- Wheel rim for a small pipe crawler, joining a bought tyre to a bought hub.
- Datum: the tyre's middle plane, outward positive.
- Tyre: 74 × 29, beads for a Ø55 seat between flanges 25 apart, glued; a foam insert fills it.
- Hub: hexagon 12 across flats, 5.5 long, its end face at +3.5; M3 cap screw along the axis from outside.
- The servo's case begins at −15.5.
- Load: 56 N on the tyre's outer shoulder, 15° off the wheel's plane. Torque up to 1.32 N·m.
- Damp pipes, grit, 5 to 20 °C.
- 40 a year.

Forty a year won't pay for a mould. The spokes slope outward from hub to edge, which would need support on a filament printer, so the rim is powder-printed in PA12. Nylon also takes knocks from grit and joints.

The barrel is 55 mm outside with a 1.5 mm wall, between two Ø58 flanges that hold the tyre's beads. At 28 mm wide it stays 1.5 mm clear of the servo's case.

The load comes in at the outer shoulder, so the seven spokes run out to the barrel's outer edge. Each is 6 mm wide and, along the axle, 5.2 deep at the boss and 6.8 near the barrel, fluted between two 1.2 mm ribs to save material, and continues as a low rib down the barrel.

The Ø19 boss has a hexagon socket 12.3 across flats, which carries the torque. Its mouth is flared to find the hub. The screw clamps a 2.5 mm web against the hub's end.

The part in CadQuery (millimetres):

```python
"""Rim."""

from math import cos, radians
import cadquery as cq

PLAY = 0.3  # the socket's over the hub, across flats: 0.15 each side
CLEAR = {2: 2.4, 2.5: 2.9, 3: 3.4, 4: 4.4}  # clearance holes
RIM_D, RIM_W, BARREL_D, BARREL_BORE, LIP_BORE, FLANGE_T = 58, 28, 55, 52, 49, 1.5
SPOKES, SPOKE_W, SPOKE_T, SPOKE_RIB, BARREL_RIB, RIM_STUDS = 7, 6, 5, 1.2, 0.8, 14
BOSS_D, BOSS_TOP, BOSS_WEB = 19, 6, 2.5
HEX_AF = 12
HEX_L = 5.5


def mirrored(half):
    return half + [(x, -y) for x, y in reversed(half)]


face, bore = RIM_W / 2, BARREL_BORE / 2
rim = (
    cq.Workplane("XZ")
    .polyline([
        (bore, face - 3), (LIP_BORE / 2, face - 1), (LIP_BORE / 2 + 0.5, face),
        *mirrored([(RIM_D / 2, face), (RIM_D / 2, face - FLANGE_T), (BARREL_D / 2, face - FLANGE_T)]),
        (bore + 1, -face), (bore, 1 - face),
    ])
    .close()
    .revolve(360, (0, 0, 0), (0, 1, 0))
)

spoke = (
    cq.Workplane("XZ")
    .polyline([
        (BOSS_D / 2 - 1.5, BOSS_TOP - SPOKE_T - 1), (BOSS_D / 2 - 1.5, BOSS_TOP - 1),
        (bore - 3, face - 0.7), (bore + 0.5, face - 0.7), (bore + 0.5, face - 1 - SPOKE_T),
    ])
    .close()
    .extrude(SPOKE_W / 2, both=True)
)
barrel_rib = (  # it runs on as a rib down the barrel
    cq.Workplane("XZ")
    .polyline([
        (bore - BARREL_RIB, face - 2), (bore + 0.5, face - 2),
        (bore + 0.5, 1 - face), (bore - BARREL_RIB, 2 - face),
    ])
    .close()
    .extrude(SPOKE_W / 2, both=True)
)
flute = (  # the flute between its two ribs
    cq.Workplane("XZ")
    .polyline([
        (BOSS_D / 2 + 1, BOSS_TOP - 0.8), (BOSS_D / 2 + 1, face),
        (bore - 3, face), (bore - 3, face - 1.9),
    ])
    .close()
    .extrude(SPOKE_W / 2 - SPOKE_RIB, both=True)
)
spoke = spoke.union(barrel_rib).cut(flute)
for k in range(SPOKES):
    rim = rim.union(spoke.rotate((0, 0, 0), (0, 0, 1), 360 * k / SPOKES))

seat = BOSS_TOP - BOSS_WEB
boss_foot = seat - HEX_L + 0.5
boss = cq.Workplane("XY", origin=(0, 0, boss_foot)).circle(BOSS_D / 2).extrude(BOSS_TOP - boss_foot)
socket = (
    cq.Workplane("XY", origin=(0, 0, seat))
    .polygon(6, (HEX_AF + PLAY) / cos(radians(30)))
    .extrude(-HEX_L)
)
lead_in = cq.Workplane(obj=cq.Solid.makeCone(HEX_AF / 2 + 1.3, HEX_AF / 2, 1.3, pnt=cq.Vector(0, 0, boss_foot)))
screw_hole = cq.Workplane("XY", origin=(0, 0, seat)).circle(CLEAR[3] / 2).extrude(BOSS_WEB)
studs = (
    cq.Workplane("XY", origin=(0, 0, face))
    .polarArray((BARREL_D - 1) / 2, 0, 360, RIM_STUDS)
    .circle(1.6 / 2)
    .extrude(0.5)
)

result = rim.union(boss).cut(socket).cut(lead_in).cut(screw_hole).union(studs)
```
